A small fishing reel's gear housing, seen from the front, is open on its right, and this part closes it and carries the right end of the crank axle. Take the spool axis under the crank axle as datum, with x right, y aft and z up: the housing's edge lies at x 1.7, with 3.6 mm pegs, 1 mm high and drilled for 2 mm screws, at (y, z) = (-6, 27), (17.4, 17.4) and (-10.5, -8), and its front flange stands at y -16. The cover takes in the root of the housing's stem, which is whole from z 31 up. The axle runs at z 7 in a 14 x 5 mm bearing from x 8 to 13, followed by an M10 x 0.75 port 7 mm deep for crank or cap; a gear of 14.3 mm radius turns inside, back to x 7.2. The handle puts up to 236 N on the bearing, rain and splashes reach the outside, and 100,000 are needed a year.

The cover is a bearing housing as well as a lid, so it takes glass-filled nylon. On a 14 × 5 mm seat, 236 N is 3.4 MPa. A boss surrounds the bearing, with a wall of 1.5 mm at its inner end and 1.4 mm at its outer, and the step down to the port stops the bearing's outer ring.

It is moulded as a shallow shell, about 1.8 mm thick at the side, that draws along the axle. Outside, a cone runs up to the port and leaves 2 mm round the thread at its mouth. The thread is cut after moulding, which saves an unscrewing core.

Sockets of 3.7 mm fit over the housing's pegs and place the cover before the screws go in. The screw heads sink into 4 mm holes, with 1.4 mm of plastic between head and socket. Only the top one, 1.6 mm high like the others, stands about 0.3 mm proud, as the stem is thinner there.

The part in FreeCAD (millimetres):

```python
"""Side cover."""

from math import radians, tan
import FreeCAD as App
import Part
from FreeCAD import Vector

CLEAR = 2.2
AXLE_Z = 7
AXLE_RIGHT = 13
RIGHT_BEARING_D = 14
BEARING_W = 5
HOUSING = [(-23, 3), (-20, -8.5), (-12, -11.6), (0, -12), (14, -12.7), (27, -11), (33, -2.5), (29.5, 9), (20.5, 19.5), (9, 24.2), (-2, 24.7), (-11, 22.3), (-19, 14.5)]
SKIN = ((-11.3, 5.5), (-10.3, 3), (-7.8, 1.2), (-4, 0.3), (0, 0), (3.8, 0.3), (7.2, 1.3), (9.5, 3.2), (10.5, 5.8))  # x, inset of the outline
ROOM = ((-9.5, 6), (-8.8, 4.2), (-6.8, 2.8), (-3, 2.05), (1.7, 1.8), (4.5, 2), (6.8, 2.8), (8.2, 4.4), (8.7, 6.3))
STEM = [  # z, front y, rear y, width, width of the front facet, its bulge
    (14, -18, 17, 16, 12, 0.5), (20, -17.2, 14, 13.2, 10, 0.4), (25.5, -16, 8.2, 10.6, 8.6, 0.3), (31, -14.8, 2.4, 9.7, 7.8, 0.3),
    (37, -14.4, -1.3, 10.5, 7.2, 0.3), (44, -14.9, -3, 11.9, 7, 0.3), (52, -16.2, -3.6, 13.7, 7.4, 0.6), (60, -18.2, -3.8, 15.2, 9, 1.2),
    (67, -21, -3.8, 15.9, 10.5, 1.7), (73, -25, -3.6, 15.8, 11, 2.4), (77, -29, -3, 15, 10.5, 3), (81, -33, -1.5, 13.7, 9.5, 3.2)]
SEAM_X, SEAM_Z, SCREW_SEAT_X, PORT_D, PORT_L = 1.7, 31, 4.2, 10, 7
COVER_SCREWS = [(-6, 27), (17.4, 17.4), (-10.5, -8)]
FRONT_F = 16
AXLE = (0, AXLE_Z)  # y, z


def post(at, d, start, end, draft=0):
    """A round post or hole along x; d holds at its start, and it narrows by the draft."""
    base, along, length = Vector(start, *at), Vector(1, 0, 0), end - start
    if draft:
        return Part.makeCone(d / 2, d / 2 - length * tan(radians(draft)), length, base, along)
    return Part.makeCylinder(d / 2, length, base, along)


def loft(sections):
    """A smooth solid through the wires."""
    return Part.makeLoft(sections, True, False, False, 8)  # solid, ruled, closed, highest degree


def pillow(rows):
    """The gear housing's rounded form, lofted from side to side."""
    sections = []
    for x, inset in rows:
        outline = [Vector(x, 5 + (y - 5) * (1 - inset / 28), 6 + (z - 6) * (1 - inset / 18.5)) for y, z in HOUSING]
        curve = Part.BSplineCurve()
        curve.interpolate(Points=outline, PeriodicFlag=True)
        sections.append(Part.Wire([curve.toShape()]))
    return loft(sections)


def shell_form():
    """Housing and stem in one, before the cover is parted from it."""
    sections = []
    for z, front, rear, width, facet, bulge in STEM:
        depth = rear - front - bulge
        side = [(facet / 2, front + bulge), (width / 2, front + bulge + 0.27 * depth), (0.4 * width, rear - 0.2 * depth)]
        points = [Vector(x, y, z) for x, y in [*side, (0, rear), *[(-x, y) for x, y in side[::-1]]]]
        arc = Part.Arc(points[-1], Vector(0, front, z), points[0])
        curve = Part.BSplineCurve()
        curve.interpolate(points)
        sections.append(Part.Wire([arc.toShape(), curve.toShape()]))
    return loft(sections).fuse(pillow(SKIN))


def flange_back(x, gap=0):
    """The y of the cover's drafted front edge at x; the gap to the flange is that at x 0."""
    return gap - FRONT_F + 0.012 * x


room = pillow(ROOM)
for at in COVER_SCREWS:
    room = room.cut(post(at, 6, SEAM_X, 12, -0.6))
room = room.cut(post(AXLE, RIGHT_BEARING_D + 3, AXLE_RIGHT - BEARING_W, 12))

# The cover's side of the seams
far_x = SEAM_X + 20
corners = [(SEAM_X, flange_back(SEAM_X, 0.05)), (far_x, flange_back(far_x, 0.05)), (far_x, 40), (SEAM_X, 40)]
outline = Part.makePolygon([Vector(x, y, SEAM_Z - 0.2) for x, y in corners + corners[:1]])
envelope = Part.Face(outline).extrude(Vector(0, 0, -60))

cover = (
    shell_form()
    .common(envelope)
    .fuse(post(AXLE, 18.6, 8.3, AXLE_RIGHT + PORT_L, 11))
    .cut(room)
    .cut(post(AXLE, RIGHT_BEARING_D, 0, AXLE_RIGHT))
)
for at in COVER_SCREWS:
    cover = (
        cover.cut(post(at, 3.7, SEAM_X, SEAM_X + 1.1))
        .cut(post(at, CLEAR, SEAM_X, SCREW_SEAT_X))
        .cut(post(at, 4, SCREW_SEAT_X, 12, -0.8))
    )

# The opening for the crank or the cap, M10 x 0.75
cover = cover.cut(post(AXLE, PORT_D, AXLE_RIGHT, AXLE_RIGHT + PORT_L))

result = cover.removeSplitter()
Part.show(result)
```
